The electronics in a robot joint lie under a plastic cap. Dust and splashes must stay out (IP54), also after the cap has been off for service.

- The housing is a round barrel, 116 mm outside with a 4 mm wall, cut off by a plane that slopes at 25°. The gasket lies on that rim.
- The cap's ledge faces the rim and stands 1.3 mm from it once screwed down. Measured square to the slope, it covers only the outer 2.6 to 3.2 mm of the rim. Posts inside set this gap; the screws do not squeeze it further.
- Four M3 screws hold the thin polypropylene cap, well inside the rim, so the seal must not need much force.
- The cap's skirt surrounds the rim at 117 mm diameter.
- Posts inside the barrel reach out to 106 mm diameter.
- 12,000 a year.

A round barrel cut at 25° has an oval rim, so the gasket is a flat oval ring. Its outline is the barrel's circle stretched by 1 / cos 25° along the slope: 115.6 mm by 127.6 mm outside.

The cap is thin and its four screws are far apart, so a solid rubber ring would bow it between them. Soft closed-cell foam closes with little force, and does not soak up splashes as open cells would. At 2 mm thick it is pressed to 1.3 mm, about a third, which takes up unevenness in a moulded ledge and a painted rim.

The ring is 3.2 mm wide at the narrow points. Centred, it lies on the 4 mm wall, 0.2 mm inside the outer skin and 0.6 mm short of the inner edge, so it neither shows nor hangs into the joint. It has no holes, since the screws lie inside it. A steel-rule die cuts it from sheet in one stroke.

A loose ring can slip on the sloping rim whenever the cap goes on or comes off, and the ledge presses only its outer 2.4 to 3 mm, so a small slip inward opens the seal. The foam is therefore bought as sheet with a self-adhesive back, which the same die cuts. The ring is stuck to the clean rim, just inside its outer edge, and stays there during service.

CAD program (CadQuery, mm):

```python
"""Large cap gasket."""

import math
import cadquery as cq

SEAM_R = 58
SLANT = 25
GASKET_T = 2  # foam with a self-adhesive back, stuck to the housing's rim

outer, inner = [(r / math.cos(math.radians(SLANT)), r) for r in (SEAM_R - 0.2, SEAM_R - 3.4)]
gasket = cq.Workplane("XY").ellipse(*outer).ellipse(*inner).extrude(GASKET_T)

result = gasket
```
